This link joins shoulder and elbow of a welding robot; 1,000 are needed a year.

Origin on the shoulder axis; x points across the arm toward both gearboxes, z to the elbow axis, parallel at z 550.
- Shoulder gearbox: face x −104, pilot Ø140, nine M10 on Ø92, 8 mm pin 46 below the axis; 1,030 N m.
- Elbow gearbox: face x −76, pilot Ø105, nine M8 on Ø58, 6 mm pin 29 below the axis; 412 N m.
- Spent grease leaves along both axes, M10 x 1.
- A 30 mm harness runs from end to end, shielded from spatter, clamped (M6) at z 110 and 483.
- An 18 mm welding cable is clipped outside (M5) at z 140, 275 and 430.
- Elbow stops: two buffers, 45 x 35 x 17, seats at y ±17, centred on x −51.5, z 451; 20 kN either way.
- Shoulder stops strike the front at z 170 and the rear at z 105, with 28 kN.
- The arm's earth lead is screwed on (M6) inside, at x −120, z 23.
- To set the elbow's zero, a 6 mm pin through the elbow's tab enters the arm at x −29, y −8, z 463.

The harness needs a shield and the joints need stiffness, so the arm is a closed hollow beam with the harness inside. Ductile iron is more than twice as stiff as aluminium and yields before it cracks, which suits the stops' blows. Sand casting round one long core gives the whole shape.

The beam is six-sided with 8 mm walls, and narrows from 93 mm wide at z 110 to 76 at z 440. Both ends are cut on a slant. This opens the bolt heads and the harness to the hand and gives the core a hold at each end. The openings' lips have R3 for the harness.

Bosses inside leave 16 mm under the M10 heads and 14 under the M8. Each gearbox sits in a pilot 4 mm deep.

The buffers stand on a cast lug, 34 mm thick. Its root is blended with 8 mm at both sides and on top, but stays sharp underneath, where a drill passes. The wall behind it thickens inward. The root may still see about 260 MPa, an estimate to be tested.

CAD program (FreeCAD, mm):

```python
"""Lower arm."""

import math
import FreeCAD as App
import Part
from FreeCAD import Vector

ARM_LENGTH = 550
DRAFT = 1.5
DOWEL_HEAD = {4: 5, 6: 8}  # a diamond pin's head, by its shank
ZERO_DOT = (3, 2.5)  # diameter, depth
PITCH = {3: 0.5, 4: 0.7, 5: 0.8, 6: 1, 8: 1.25, 10: 1.5, 12: 1.75}
TAP_DRILL = {3: 2.5, 4: 3.3, 5: 4.2, 6: 5, 8: 6.8, 10: 8.5, 12: 10.2}
CLEARANCE = {3: 3.4, 4: 4.5, 5: 5.5, 6: 6.6, 8: 9, 10: 11, 12: 13.5}
CAP_HEAD = {3: (5.5, 2.5), 4: (7, 3), 5: (8.5, 4), 6: (10, 5), 8: (13, 6), 10: (16, 8), 12: (18, 10)}  # ISO 4762: head, key
RIGHT, LEFT, BACK, FRONT = Vector(1, 0, 0), Vector(-1, 0, 0), Vector(0, 1, 0), Vector(0, -1, 0)


def xy_plane(z):
    return App.Placement(Vector(0, 0, z), App.Rotation())


def xz_plane(y):
    return App.Placement(Vector(0, y, 0), App.Rotation(Vector(1, 0, 0), 90))


def rounds(corners):
    """The corner circles (u, v, radius) of a polygon that runs anticlockwise; a hollow corner's radius comes out negative."""
    out = []
    for k in range(len(corners)):
        before, here, after = (Vector(*corners[i % len(corners)][:2]) for i in (k - 1, k, k + 1))
        a, b, radius = (before - here).normalize(), (after - here).normalize(), corners[k][2]
        centre = here + (a + b).normalize() * (radius / math.sin(math.acos(a.dot(b)) / 2)) if radius else here
        out.append((centre.x, centre.y, math.copysign(radius, b.cross(a).z)))
    return out


def oblong(u0, u1, v0, v1, radius):
    return rounds([(u0, v0, radius), (u1, v0, radius), (u1, v1, radius), (u0, v1, radius)])


def outline(circles, plane, inset=0):
    """A band that runs anticlockwise round these circles."""
    circles = [(u, v, r - inset) for u, v, r in circles]
    normals = [math.atan2(b[1] - a[1], b[0] - a[0]) - math.acos((a[2] - b[2]) / math.dist(a[:2], b[:2]))
               for a, b in zip(circles, circles[1:] + circles[:1])]

    def rim(c, angle):
        return plane.multVec(Vector(c[0] + c[2] * math.cos(angle), c[1] + c[2] * math.sin(angle), 0))

    edges = []
    for k, circle in enumerate(circles):
        enter, leave = normals[k - 1], normals[k]
        if abs(circle[2]) > 1e-6:
            turn = (leave - enter) % math.tau if circle[2] > 0 else -((enter - leave) % math.tau)
            edges.append(Part.Arc(rim(circle, enter), rim(circle, enter + turn / 2), rim(circle, leave)).toShape())
        edges.append(Part.LineSegment(rim(circle, leave), rim(circles[(k + 1) % len(circles)], leave)).toShape())
    return Part.Wire(edges)


def drafted(circles, half, edge=(0, 0)):
    """A cast block across y = 0. Its sides lean in from the middle; edge rounds its two ends."""
    lean = math.tan(math.radians(DRAFT))
    block = Part.makeLoft([outline(circles, xz_plane(y), abs(y) * lean) for y in (half, 0, -half)], True, True)
    for radius, y in zip(edge, (half, -half)):
        if radius:
            block = block.makeFillet(radius, [e for e in block.Edges if all(abs(v.Y - y) < 1e-5 for v in e.Vertexes)])
    return block


def cast_round(corners, z):
    """A body of revolution along x with blended corners (x, radius, blend)."""
    return Part.Face(outline(rounds(corners), xy_plane(z))).revolve(Vector(0, 0, z), RIGHT, 360)


def across(corners):
    """A block from flank to flank with blended corners (x, z, blend)."""
    return Part.Face(outline(rounds(corners), xz_plane(-100))).extrude(Vector(0, 200, 0))


def holes(points, way, d, depth, core=0, beyond=0):
    """Like holes, drilled that way; a narrower core may go on beyond their depth."""
    solids = [Part.makeCylinder(d / 2, depth, p, way) for p in points]
    if core:
        solids += [Part.makeCylinder(core / 2, depth + beyond, p, way) for p in points]
    return solids


def tapped(points, way, size, depth):
    return holes(points, way, size, depth, TAP_DRILL[size], math.ceil(2.5 * PITCH[size]))


def seat(x, z, d, depth=0, lead=0, over=0):
    """A round machined face or bore that opens toward +x. It is cleared from over above its mouth."""
    wide = d / 2 + lead
    section = [(-depth, 0), (-depth, d / 2)]
    if lead:
        section += [(-lead, d / 2), (0, wide)]
    section += [(over + 0.01, wide), (over + 0.01, 0), (-depth, 0)]
    face = Part.Face(Part.makePolygon([Vector(x + u, r, z) for u, r in section]))
    return [face.revolve(Vector(x, 0, z), RIGHT, 360)]


RV_40E_OUTPUT, RV_40E_CARRIER = 39, 140
RV_20E_OUTPUT, RV_20E_CARRIER = 48, 105
O_RING = 2
FACE_RING_DEEP = 1.5  # a recess that squeezes the cord by 25% against a flat face


def carrier_points(x, z, circle):
    """Three groups of three, with room for a dowel between two groups."""
    angles = [math.radians(120 * k + a) for k in range(3) for a in (-5, 30, 65)]
    return [Vector(x, circle / 2 * math.cos(a), z - circle / 2 * math.sin(a)) for a in angles]


GREASE_PORT, GREASE_PITCH, DRAIN_RING = 10, 1, 14  # M10 x 1; the O-ring round each grease passage between a link and a carrier
J2_CASE_SEAT = -65
J2_CIRCLE, J2_SCREW, J2_GRIP = 92, 10, 16
J2_DOWEL = (6, 16)  # diameter, length
ARM_WALL, ARM_FLANK, ARM_BACK = 8, 44, 24
ARM_FOOT_FACE, ARM_HEAD_FACE = -100, -72
ARM_ROWS = [(0, -103, -205, 80), (110, -102, -195, 67), (220, -99, -183, 63), (330, -94, -172, 61), (440, -86, -162, 60), (495, -80, -157, 60), (ARM_LENGTH, -75, -152, 61)]  # z, inner face, outer face, half depth
ARM_FOOT_SLANT = [(-230, -90, 0), (-121, -90, 0), (-163, 24, 150), (-186, 74, 25), (-214, 94, 0), (-230, 94, 0)]  # x, z, blend
ARM_HEAD_SLANT = [(-190, 488, 0), (-176, 488, 0), (-146, 504, 18), (-118, 560, 200), (-92, 620, 0), (-190, 620, 0)]
ARM_LUG, ARM_LUG_HALF = (-29, 432, 470), 17  # tip, bottom, top
ARM_LUG_ROOT = (-98, -72, 8)  # from, to, and its blend into the wall
LUG_BACKING = [(-80, 395, 0), (-80, 490, 0), (-86, 490, 0), (-97, 465, 20), (-100, 425, 40), (-96, 395, 0)]  # x, z, blend: behind the lug the wall thickens inward, from flank to flank
BUFFER_SIZE = (45, 35, 17)
BUFFER_SCREW, BUFFER_TAP_DEEP = 6, 10
ARM_PAD = (-99, 100, 152, 15)  # its face, bottom, top and half width
J3_PIN, J3_PIN_AT = 6, (-8, -87)  # at J3's zero a pin goes through the elbow's tab into the arm's lug
CLIP_SEATS = [Vector(x, 0, z) for x, z in ((-194, 140), (-180, 275), (-165, 430))]
HARNESS_CLAMP_SCREW, HARNESS_CLAMP_GRIP = 6, 13
HARNESS_CLAMPS = [(Vector(ARM_PAD[0], 0, 110), LEFT), (Vector(-160, 0, 483), RIGHT)]  # the screw's head, and its way in
PAD_HOLES, LIP_R = (120, 130), 3
CLIP_SCREW = 5
J3_CASE_SEAT = -28
J3_CIRCLE, J3_SCREW, J3_GRIP = 58, 8, 14
J3_DOWEL = (6, 12)


def carrier_bolting(x, z, face, carrier, circle, screw, grip, dowel_d, dowel_length):
    """On the link that a cycloidal reducer's carrier is bolted to: the pilot, the screw holes and the dowel hole."""
    return [
        seat(face, z, carrier, face - x, 0.5),
        holes(carrier_points(x, z, circle), LEFT, CLEARANCE[screw], grip + 1),
        holes([Vector(x, 0, z - circle / 2)], LEFT, dowel_d, dowel_length / 2 + 0.5, dowel_d - 0.2, 1),
    ]


def arm_body(wall):
    """The six-sided beam with round ends, or with a wall the room inside it; crowned across y = 0 for draft."""
    def corners(z, inner, outer, half):
        floor = inner - wall * (2.5 if z < 50 or z > ARM_LENGTH - 20 else 1)
        crown = math.tan(math.radians(DRAFT))
        return [(floor, 0, 0), (floor - half * crown, half - wall, 5), (inner - ARM_FLANK + wall / 3, half - 1 - wall, 12 - wall / 2), (outer + wall + ARM_BACK * crown, ARM_BACK - wall / 2, 12 - wall / 2), (outer + wall, 0, 0)]

    sections = []
    for row in ARM_ROWS:
        side = corners(*row)
        sections.append(outline(rounds(side + [(x, -y, r) for x, y, r in side[-2:0:-1]]), xy_plane(row[0])))
    body = Part.makeLoft(sections, True, False, False, 8)
    ends = []
    for row, way in ((ARM_ROWS[0], LEFT), (ARM_ROWS[-1], RIGHT)):
        half = Part.Face(outline(rounds(corners(*row)), xy_plane(row[0])))
        ends.append(half.revolve(Vector(0, 0, row[0]), way, 180))
    return body.fuse(ends)


def arm_skin():
    pieces = []
    for z, face, radius in ((0, ARM_FOOT_FACE, 77), (ARM_LENGTH, ARM_HEAD_FACE, 59)):
        pieces.append(cast_round([(face - 10, 0, 0), (face + 7, 0, 0), (face + 2, radius, 1), (face - 10, radius, 0)], z))
    pieces += [Part.makeCone(7, 9, 5.5, p, RIGHT) for p in (*CLIP_SEATS, HARNESS_CLAMPS[1][0])]
    sunk, foot, blend = ARM_LUG_ROOT
    pieces.append(drafted(oblong(sunk, foot, *ARM_LUG[1:], 2), ARM_LUG_HALF))
    skin = arm_body(0).fuse(pieces)

    root = []
    for e in skin.Edges:
        if e.Degenerated:
            continue
        c = e.CenterOfMass
        if -90 < c.x < -81 and abs(c.y) < ARM_LUG_HALF + 1 and ARM_LUG[1] + 1 < c.z < ARM_LUG[2] + 0.1:
            root.append(e)
    skin = skin.makeFillet(blend, root)  # but for the lug's underside, where a drill passes

    lug = drafted(oblong(sunk, *ARM_LUG, 6), ARM_LUG_HALF, (3, 1))
    face, bottom, top, half = ARM_PAD
    pad = drafted(oblong(face - 8, face, bottom, top, 2), half, (1, 1))
    return skin.fuse([lug, pad]).removeSplitter()


J2_CARRIER_FACE = J2_CASE_SEAT - RV_40E_OUTPUT
J3_CARRIER_FACE = J3_CASE_SEAT - RV_20E_OUTPUT
J2_BOLT_FACE = J2_CARRIER_FACE - J2_GRIP
J3_BOLT_FACE = J3_CARRIER_FACE - J3_GRIP


def arm_room():
    solid = []
    for z, face, radius in ((0, J2_BOLT_FACE, 57), (ARM_LENGTH, J3_BOLT_FACE, 40)):  # a boss under each ring of screws
        solid.append(cast_round([(face - 2, 0, 0), (face + 16, 0, 0), (face + 16, radius + 7, 0), (face - 2, radius, 3)], z))
    solid += [Part.makeCone(9, 12, 8, p + way * HARNESS_CLAMP_GRIP, -way) for p, way in HARNESS_CLAMPS]  # the clamps' seats
    solid.append(across(LUG_BACKING))
    return arm_body(ARM_WALL).cut(solid)


def arm_casting():
    """A slant opens each end; its lips are rounded for the harness."""
    casting = arm_skin().cut(arm_room())
    for corners in (ARM_FOOT_SLANT, ARM_HEAD_SLANT):
        slant = across(corners)
        casting = casting.cut(slant)
        lips = []
        for e in casting.Edges:
            # the straight edges run across the lip, between the faces of the slant
            if e.Degenerated or isinstance(e.Curve, Part.Line):
                continue
            if Part.Vertex(e.discretize(3)[1]).distToShape(slant)[0] < 0.01:
                lips.append(e)
        casting = casting.makeFillet(LIP_R, lips)
    return casting


ARM_TOOLING = [Vector(x, 0, p.z) for x, p in zip((ARM_PAD[0], -95, -85), CLIP_SEATS)]  # in line with the clips' holes, to bolt it down by
ARM_DRAINS = [Vector(J2_BOLT_FACE, 0, 0), Vector(J3_BOLT_FACE, 0, ARM_LENGTH)]  # spent grease leaves on the axis of each reducer
ARM_FOOT_CUTS = [
    seat(ARM_FOOT_FACE, 0, 162, over=8),
    *carrier_bolting(J2_CARRIER_FACE, 0, ARM_FOOT_FACE, RV_40E_CARRIER, J2_CIRCLE, J2_SCREW, J2_GRIP, DOWEL_HEAD[J2_DOWEL[0]], J2_DOWEL[1]),
    seat(J2_CARRIER_FACE, 0, DRAIN_RING + 2 * O_RING, FACE_RING_DEEP, over=1),
]
ARM_HEAD_CUTS = [
    seat(ARM_HEAD_FACE, ARM_LENGTH, 126, over=8),
    *carrier_bolting(J3_CARRIER_FACE, ARM_LENGTH, ARM_HEAD_FACE, RV_20E_CARRIER, J3_CIRCLE, J3_SCREW, J3_GRIP, *J3_DOWEL),
    seat(J3_CARRIER_FACE, ARM_LENGTH, DRAIN_RING + 2 * O_RING, FACE_RING_DEEP, over=1),
]
ARM_EARTH_SCREW = Vector(J2_BOLT_FACE, 0, 23)
J2_HEADS = carrier_points(J2_BOLT_FACE, 0, J2_CIRCLE)
J3_HEADS = carrier_points(J3_BOLT_FACE, ARM_LENGTH, J3_CIRCLE)
ARM_BACK_CUTS = [
    holes([ARM_EARTH_SCREW + LEFT * 56], RIGHT, 18, 56),
    tapped([ARM_EARTH_SCREW], RIGHT, 6, 11),
    holes([p + LEFT * 56 for p in [*J2_HEADS, ARM_DRAINS[0]]], RIGHT, CAP_HEAD[J2_SCREW][0] + 2, 56),
    holes([p + LEFT * 56 for p in [*J3_HEADS, ARM_DRAINS[1]]], RIGHT, CAP_HEAD[J3_SCREW][0] + 2, 56),
    holes(ARM_DRAINS, RIGHT, GREASE_PORT - GREASE_PITCH, 28),
    holes(ARM_DRAINS, RIGHT, GREASE_PORT, 10),
]
BUFFER_X, BUFFER_Z = ARM_LUG[0] - BUFFER_SIZE[0] / 2, (ARM_LUG[1] + ARM_LUG[2]) / 2
ARM_JIGGED = [
    *(tapped([Vector(BUFFER_X, -way.y * ARM_LUG_HALF, BUFFER_Z)], way, BUFFER_SCREW, BUFFER_TAP_DEEP) for way in (BACK, FRONT)),
    *(holes([p], way, CLEARANCE[HARNESS_CLAMP_SCREW], HARNESS_CLAMP_GRIP) for p, way in HARNESS_CLAMPS),
    holes([Vector(ARM_PAD[0], 0, z) for z in PAD_HOLES], LEFT, TAP_DRILL[CLIP_SCREW], 6),
    # one of two drilled dots, one on each link, that line up at a joint's zero
    holes([Vector(ARM_FOOT_FACE - 14, -ARM_ROWS[0][3], 0)], BACK, *ZERO_DOT),
    holes([Vector(ARM_LUG[0], J3_PIN_AT[0], ARM_LENGTH + J3_PIN_AT[1])], LEFT, J3_PIN, 12),
]
ARM_CUTS = [
    *ARM_FOOT_CUTS,
    *ARM_HEAD_CUTS,
    *ARM_BACK_CUTS,
    holes(CLIP_SEATS, RIGHT, CLIP_SCREW, 11),
    holes(ARM_TOOLING, LEFT, TAP_DRILL[CLIP_SCREW], 16),
    *ARM_JIGGED,
]

arm = arm_casting()
for tools in ARM_CUTS:
    arm = arm.cut(tools)

result = arm
Part.show(result)
```
